Shields the outer side of one rotor on a small quadcopter; the owner pulls it off before folding.
Datum: rotor axis, x outward along the arm, ground z 0, mm.
- Blades reach radius 72. Their lowest edge is z 41 near radius 22, rising to z 45 at the tip.
- Pod: round, radius 12.5, with a window facing +x, 12.4 wide, z 27.2 to 31.85. Inside, side walls guide at y ±6.2; a bearing boss of radius 4.1 on the axis hangs down to z 29.9; nothing may pass x −4.
- A ledge in the pod, 4.2 wide, has its inner face at x 3.6 and its underside at z 29.05. Outward of it, a rib on y 0 comes down to z 30.1. Over its middle 4.8 mm the window's sill drops to z 26.4, and the pod behind that is open at least as low, so a catch can duck there.
- 5 N pressed toward the rotor must not reach the blades.
- Stay within radius 100.
- The arm's hinge is at x −57.
- 400,000 a year.

A push must bend the guard less than its distance from the blades, and every gram costs flight time. So it is an open loop, not a ring: 82.5 mm radius, 39° to each side of the arm, 9 mm outside the blade tips. The spokes run low and rise only near the tips, passing about 3 mm under the blades. The bar is solid ABS, 2.6 x 3 mm, and deepens to 4.8 mm at the root where the moment is greatest; a brace ties the spokes at radius 31. I expect about 9 N at the crown before the spokes meet the blades, to be tested.

Holding and locking are separate. Two stiff prongs, joined at their tips under the boss, take side loads. Between them a 1.3 mm catch ducks 0.7 mm under the ledge. Over its free 9 mm that is 1.5 x 1.3 x 0.7 / 81, under 2% strain, which ABS stands. A thumb lug on the root gives the grip to pull it off. It moulds in one piece.

CAD program (CadQuery, mm):

```python
"""Guard."""

import math
import cadquery as cq

ARM_L = 57  # hinge to rotor
WALL = 1.15
PLAY = 0.1
ARM_LOW = 24.6
ARM_TOP = 33
ARM_ROOF = ARM_TOP - WALL
POD_R = 12.5
CAP_TOP = 37.5
GUARD_R, GUARD_LOW, GUARD_HIGH, GUARD_FLAT, GUARD_CURVE = 82.5, 31, 52.5, 10, 2.5
SPOKE_Y, SPOKE_AT, GUARD_CORNER, BRACE_R = 4.5, 49.5, 7, 31
BAR_W, BAR_H, ROOT_H, BRACE_H = 2.6, 3, 4.8, 2.6  # solid: about 9 N at the crown bring the spokes up to the blades
PRONG_IN, PRONG_OUT, PRONG_ROOT, PRONG_TIP, PRONG_Z, PRONG_PART, PRONG_LEAD = 4.2, 6.1, 3.2, -2.2, 27.3, 28.3, 0.8  # the plug, a closed frame
CATCH_W, CATCH_Z, CATCH_T, CATCH_TIP, CATCH_BARB, LEDGE_X = 4.2, 27.65, 1.3, 1, 0.8, 3.6  # its catch lets go at about 10 N
BLOCK_W, BLOCK_KNEE, BLOCK_X, BLOCK_LOW, BLOCK_TOP, LUG_X, LUG_TOP, LUG_W = 12.6, 14.6, 18.5, 29.3, 34, 24.5, 37.4, 5


def tan(degrees):
    return math.tan(math.radians(degrees))


def polar(r, degrees):
    return cq.Vector(r * math.cos(math.radians(degrees)), r * math.sin(math.radians(degrees)), 0)


def across_y(y0, y1, *points):
    """A prism from y0 to y1 of an outline in x and z."""
    return cq.Workplane("XZ", origin=(0, y0, 0)).polyline(points).close().extrude(y0 - y1)


def drafted(points, z0, z1, draft=0.6):
    """The outline at z0, drawn to z1 and narrowing on the way."""
    solid = cq.Workplane("XY").polyline(points).close().extrude(abs(z1 - z0), taper=draft)
    return (solid if z1 > z0 else solid.mirror("XY")).translate((0, 0, z0))


def rib(x0, x1, y0, y1, z0, z1, draft=0.6):
    """A rib, pad or window: that rectangle at z0, narrowing toward z1."""
    return drafted([(x0, y0), (x1, y0), (x1, y1), (x0, y1)], z0, z1, draft)


def guard_z(x, y=0.0):
    out = math.hypot(x + ARM_L, y) - ARM_L - GUARD_FLAT
    return GUARD_LOW + (GUARD_HIGH - GUARD_LOW) * (max(out, 0) / (GUARD_R - GUARD_FLAT)) ** GUARD_CURVE


def bar(stations):
    """The guard's bar through stations in plan: place, heading and the bar's height."""
    sections = []
    for p, heading, high in stations:
        plane = cq.Plane(origin=(p.x, p.y, guard_z(p.x, p.y)), xDir=polar(1, heading + 90), normal=polar(1, heading))
        w, h, r = BAR_W / 2, high / 2, 0.8
        section = (
            cq.Workplane(plane)
            .moveTo(r - w, -h)
            .lineTo(w - r, -h)
            .tangentArcPoint((w, r - h), relative=False)
            .lineTo(w, h - r)
            .tangentArcPoint((w - r, h), relative=False)
            .lineTo(r - w, h)
            .tangentArcPoint((-w, h - r), relative=False)
            .lineTo(-w, r - h)
            .tangentArcPoint((r - w, -h), relative=False)
            .wire()
        )
        sections.append(section.val())
    return cq.Workplane(obj=cq.Solid.makeLoft(sections))


def reach(start, way, radius):
    """How far it is from start along way to that radius."""
    return math.sqrt(start.dot(way) ** 2 - start.Length ** 2 + radius ** 2) - start.dot(way)


def pod_room():
    """The pod's place, which the root block lies against: above and below the plug's parting."""
    r = POD_R + 0.02
    low, high = (r + abs(z - PRONG_PART) * tan(0.6) for z in (ARM_LOW, CAP_TOP))
    profile = [(0, ARM_LOW), (low, ARM_LOW), (r, PRONG_PART), (high, CAP_TOP), (0, CAP_TOP)]
    return cq.Workplane("XZ").polyline(profile).close().revolve(360, (0, 0, 0), (0, 1, 0))


def guard_room():
    """The hollow under the root block."""
    hollow = [(BLOCK_KNEE - 0.5, -4.2), (BLOCK_X - 1.2, -1.8), (BLOCK_X - 1.2, 1.8), (BLOCK_KNEE - 0.5, 4.2)]
    return drafted(hollow, BLOCK_LOW, BLOCK_TOP - 1.2)


start, way = cq.Vector(POD_R, SPOKE_Y, 0), polar(1, SPOKE_AT)
inner = start + polar(GUARD_CORNER, SPOKE_AT - 90)
spoke = reach(inner, way, GUARD_R - GUARD_CORNER)
corner, joint = inner + way * spoke, start + way * reach(start, way, BRACE_R)
arc, brace = (math.degrees(math.atan2(p.y, p.x)) for p in (corner, joint))
half = [(start + way * (spoke * t), SPOKE_AT, ROOT_H + (BAR_H - ROOT_H) * t) for t in (0, 0.2, 0.4, 0.6, 0.75, 0.86, 0.94, 1)]
half += [(corner + polar(GUARD_CORNER, a + 90), a, BAR_H) for a in (SPOKE_AT + (arc - 90 - SPOKE_AT) * t for t in (0.25, 0.5, 0.75))]
half += [(polar(GUARD_R, arc * t), arc * t - 90, BAR_H) for t in (1, 0.94, 0.85, 0.72, 0.55, 0.35, 0.12)]
guard = bar(half + [(cq.Vector(p.x, -p.y, 0), 180 - heading, high) for p, heading, high in half[::-1]])
guard = guard.union(bar([(polar(BRACE_R, brace * k / 4), brace * k / 4 - 90, BRACE_H) for k in range(4, -5, -1)]))

# Root block, cored from below; it narrows toward the thumb lug, which rises from it
root = [(POD_R - 2.5, -BLOCK_W / 2), (BLOCK_KNEE, -BLOCK_W / 2), (BLOCK_X, -LUG_W / 2 - 0.3), (BLOCK_X, LUG_W / 2 + 0.3), (BLOCK_KNEE, BLOCK_W / 2), (POD_R - 2.5, BLOCK_W / 2)]
guard = (
    guard.union(drafted(root, GUARD_LOW, BLOCK_TOP, 1))
    .union(drafted(root, GUARD_LOW, BLOCK_LOW, 1))
    .union(rib(POD_R - 2.4, BLOCK_KNEE - 0.6, PLAY - BLOCK_W / 2, BLOCK_W / 2 - PLAY, BLOCK_LOW, PRONG_Z, 1))
    .cut(pod_room())
    .cut(guard_room())
    .union(across_y(-LUG_W / 2, LUG_W / 2, (BLOCK_X - 2.8, BLOCK_TOP), (BLOCK_X - 0.06, BLOCK_TOP), (BLOCK_X, LUG_TOP - 2.6), (BLOCK_X + 1.4, LUG_TOP - 1.3), (BLOCK_X + 1.4, LUG_TOP), (BLOCK_X - 0.6, LUG_TOP)))
)
lug = (
    cq.Workplane("XY", origin=(BLOCK_X + 1, 0, LUG_TOP - 1.3))
    .box(LUG_X - BLOCK_X - 1, LUG_W, 1.3, centered=(False, True, False))
    .edges("|Z and >X")
    .fillet(1.8)
)
guard = guard.union(lug)

# The plug: two stiff prongs, tied under the bearing's boss and chamfered at the tip
top, tip = ARM_ROOF - PLAY, PRONG_TIP + PRONG_LEAD
prong = [(POD_R + 0.8, PRONG_ROOT), (POD_R + 0.8, PRONG_OUT), (tip, PRONG_OUT), (PRONG_TIP, PRONG_OUT - PRONG_LEAD), (PRONG_TIP, PRONG_IN), (2.5, PRONG_IN)]
for z in (top, PRONG_Z):
    side = drafted(prong, PRONG_PART, z)
    guard = guard.union(side).union(side.mirror("XZ"))
for z in (PRONG_Z, CATCH_Z + CATCH_T - PLAY):
    guard = guard.union(rib(PRONG_TIP, CATCH_TIP - 1, -PRONG_IN - 0.5, PRONG_IN + 0.5, PRONG_PART, z))
for z, way in ((top, -1), (PRONG_Z, 1)):
    guard = guard.cut(across_y(-BLOCK_W, BLOCK_W, (tip, z), (PRONG_TIP - PLAY, z), (PRONG_TIP - PLAY, z + way * (PRONG_LEAD + PLAY))))

# Between them the catch, which ducks under the pod's ledge; its barb has a long ramp and a steep back
back, crest = CATCH_Z + CATCH_T, CATCH_Z + CATCH_T + CATCH_BARB
guard = guard.union(across_y(-CATCH_W / 2, CATCH_W / 2, (POD_R + 0.8, CATCH_Z), (POD_R + 0.8, back), (LEDGE_X + 0.05, back), (LEDGE_X - 0.45, crest), (LEDGE_X - 0.8, crest), (CATCH_TIP, back - 0.2), (CATCH_TIP, CATCH_Z)))

result = guard
```
